Wanted: the shaft that carries a desk robot's arm and lets cables through its middle. z runs outward from mid-drum, mm.

It turns in two bearings, 10 × 15 × 4, at z 40.5–44.5 and 61.8–65.8. Inboard sit a clutch hub at z 33.5–40.5 (bore 10.06, flats 8.86 apart up to z 40.2, round from there), a loose gear at 31–37, a 31 N spring and shim at 22–32, and a DIN 471 clip for 10 at 21–22. Outboard the arm's boss lies at z 68–76 (bore 14.04, flats 10.54 apart), clamped by a 0.8 washer and an M10 × 0.75 nut, 3 thick. A cable plug of 5.4 × 1.4 must pass, with a soft bush 0.6 thick lining each end.

Loads: 50 N across the axis, acting at z 0 through the arm, and 3.3 N m from boss to clutch hub. Slow, part-turn motion, dry. 20,000 a year.

The plug's diagonal is 5.6 mm; with the bush on both sides that makes 6.8, so the bore is 7 mm. In a 10 mm shaft this leaves a 1.5 mm wall, which calls for steel. At the outer bearing, 50 × 63.8 N mm / 74.6 mm³ gives 43 MPa.

The thinnest wall, 0.9 mm, is under the clutch hub's flats. There 3.3 N m makes about 34 MPa of shear, still low.

Free-cutting steel is turned from bar in two chuckings, the flats are milled, and nickel plating keeps rust off. A shoulder of 11.6 mm touches only the outer bearing's inner ring, and the spring pulls it against that ring, so both bearings run without play.

Beyond it a 14 mm collar stays round up to z 68, where its flats begin; the boss bears on the step. The flats stop at 75.6, short of the boss's end, so the nut clamps the boss and not the shaft. A relief groove lets the thread run out.

The model, in build123d:

```python
"""Arm shaft."""

from math import radians, tan
from build123d import *

WALL = 2
DRAFT = 0.6
DRUM_END = 42.5
FRAME_IN = DRUM_END - WALL
SPIGOT_END = 65.8
SPRING_L = 9.5
SPRING_SEAT = 32
SHIM_T, ARM_CLIP = 0.5, (9.6, 1.8, 1)  # DIN 471 for 10
SHIM_Z = SPRING_SEAT - SPRING_L - SHIM_T
SHAFT_D, SHAFT_BORE, SHAFT_FLATS, SHAFT_IN, SHAFT_OUT = 10, 7, 8.8, 18.5, 80
SHAFT_SEAT_D = SHAFT_D - 0.01
SHOULDER_D, COLLAR_D, COLLAR_IN, COLLAR_END, FLATS_END = 11.6, 14, SPIGOT_END + 0.6, 68, FRAME_IN - 0.2
KEY_FLATS, KEY_END = 10.5, 75.6
RELIEF_D = 8.9
RELIEF_W = 1.1
CUT = Mode.SUBTRACT


def lean(height, angle=DRAFT):
    """How far a drafted wall leans over its height."""
    return abs(height) * tan(radians(angle))


def level(z, toward=1):
    return Plane((0, 0, z), x_dir=(1, 0, 0), z_dir=(0, 0, 1 if toward > 0 else -1))


def outline(corners, plane=Plane.XY):
    """A sketch through corners (x, y) or (x, y, radius)."""
    with BuildSketch(plane) as shape:
        with BuildLine():
            Polyline(*[c[:2] for c in corners], close=True)
        make_face()
        for x, y, radius in (c for c in corners if len(c) > 2):
            fillet(shape.vertices().sort_by_distance((x, y, 0))[0], radius)
    return shape.sketch


def turn(corners, mode=Mode.ADD, at=Location(), arc=360):
    """Revolves an outline of (radius, z) about Z."""
    with BuildPart() as ring:
        revolve(outline(corners, Plane.XZ), Axis.Z, arc)
    add(ring.part.moved(at), mode=mode)


def pad(places, length, width, corner, root, tip, mode=Mode.ADD, draft=DRAFT, at=Location()):
    """Blocks, ribs or pockets along Z, length by width at the tip and drafted from the root."""
    more = lean(tip - root, draft)
    with BuildPart() as one:
        with BuildSketch(level(root, tip - root)):
            if corner:
                RectangleRounded(length + 2 * more, width + 2 * more, corner + more)
            else:
                Rectangle(length + 2 * more, width + 2 * more)
        extrude(amount=abs(tip - root), taper=draft)
    add([one.part.moved(at * Pos(x, y)) for x, y in places], mode=mode)


r, screw, bore, key, groove = SHAFT_SEAT_D / 2, SHAFT_D / 2, SHAFT_BORE / 2, COLLAR_D / 2, ARM_CLIP[0] / 2
clip_in = SHIM_Z - ARM_CLIP[2]
with BuildPart() as shaft:
    turn([
        (bore, SHAFT_IN), (r - 0.4, SHAFT_IN), (r, SHAFT_IN + 0.4), (r, clip_in), (groove, clip_in), (groove, clip_in + 1.1), (r, clip_in + 1.1),
        (r, SPIGOT_END), (SHOULDER_D / 2, SPIGOT_END), (SHOULDER_D / 2, COLLAR_IN), (key, COLLAR_IN),
        (key, KEY_END - 0.4), (key - 0.4, KEY_END), (RELIEF_D / 2, KEY_END), (RELIEF_D / 2, KEY_END + RELIEF_W),
        (screw, KEY_END + RELIEF_W), (screw, SHAFT_OUT - 0.5), (screw - 0.5, SHAFT_OUT), (bore, SHAFT_OUT),
    ])
    for flats, start, end in ((SHAFT_FLATS, SHAFT_IN, FLATS_END), (KEY_FLATS, COLLAR_END, KEY_END)):
        pad([(0, side * (flats / 2 + 1)) for side in (-1, 1)], COLLAR_D, 2, 0, start, end, CUT, 0)

result = shaft.part
```
